A brush roller under a pool cleaner turns at 120 rpm in water that carries sand. Each end needs a plain bearing between journal and holder.

- Datum: the holder's inner face.
- Journal: 15 mm across near the roller, narrowing outward by 0.6 degrees a side, and running right through the holder.
- Holder: a 20 mm bore from the datum, 20.7 mm deep, narrowing outward by 0.6 degrees a side. A wall closes it behind, except for the journal's way through.
- The roller's end flange, 44 mm across, turns 2 mm inboard of the datum.
- Load: up to 240 N across the axle when the brush jams.
- No grease, no seal; it must not work its way out.
- Two per machine, 120,000 a year.

With water as the only lubricant, acetal is the natural choice: it slides well, swells little and moulds to size.

Both neighbours taper at 0.6 degrees, so bore and outside do too. The bore starts at 15.3 mm and keeps 0.15 to 0.2 mm round the journal, room for water and fine grit. The outside starts at 19.8 mm, 0.1 mm free all round. The bush can therefore turn in its holder as well, and if sand jams one face, the other still runs.

A flange 26 mm across and 1.6 mm thick lies in the 2 mm gap beside the roller. It leaves 0.4 mm of end play, and the roller itself keeps the bush in, with no clip or screw. The sleeve stops 2 mm short of the wall behind.

The worst load is 240 / (15 x 19.7), or 0.8 MPa, which is light for acetal.

The part in FreeCAD (millimetres):

```python
"""Roller bush. It floats in its holder, and the roller's end flange keeps it in."""

import math
import FreeCAD as App
import Part
from FreeCAD import Vector

DRAFT = 0.6
PITCH = 10.1
FRONT_TEETH = 41
BAND = 3
CLEAT = 2.6
FRONT_R = PITCH * FRONT_TEETH / math.tau
FRONT_Z = FRONT_R + BAND / 2 + CLEAT
MODULE = 2
RING_TEETH = 52
PINION_TEETH = 12
GEAR_SPAN = MODULE * (RING_TEETH - PINION_TEETH) / 2
ROLLER_ANGLE = -31.5
ROLLER_Z = FRONT_Z - GEAR_SPAN * math.cos(math.radians(ROLLER_ANGLE))
ROLLER_JOURNAL = 15
ROLLER_BUSH = 20
HOLDER_X = 135.5
BROW_Z = 89
DISC_BACK = 155.6


def lean(length, draft=DRAFT):
    return abs(length) * math.tan(math.radians(draft))


def turned(*corners):
    """A body of revolution about z, through corners (r, z)."""
    points = [Vector(r, 0, z) for r, z in corners]
    profile = Part.Face(Part.makePolygon(points + points[:1]))
    return profile.revolve(Vector(0, 0, 0), Vector(0, 0, 1), 360)


def disc_back(z):
    return DISC_BACK + lean(z - BROW_Z)


HOLDER_DEPTH = disc_back(ROLLER_Z) - HOLDER_X

length = HOLDER_DEPTH - 2
bush = turned(
    (ROLLER_JOURNAL / 2 + 0.7, -1.6),
    (13, -1.6),
    (13, 0),
    (ROLLER_BUSH / 2 - 0.1, 0),
    (ROLLER_BUSH / 2 - 0.1 - lean(length), length - 0.6),
    (ROLLER_BUSH / 2 - 0.8, length),
    (ROLLER_JOURNAL / 2 + 0.15 - lean(length), length),
    (ROLLER_JOURNAL / 2 + 0.15, -1),
)

result = bush
Part.show(result)
```
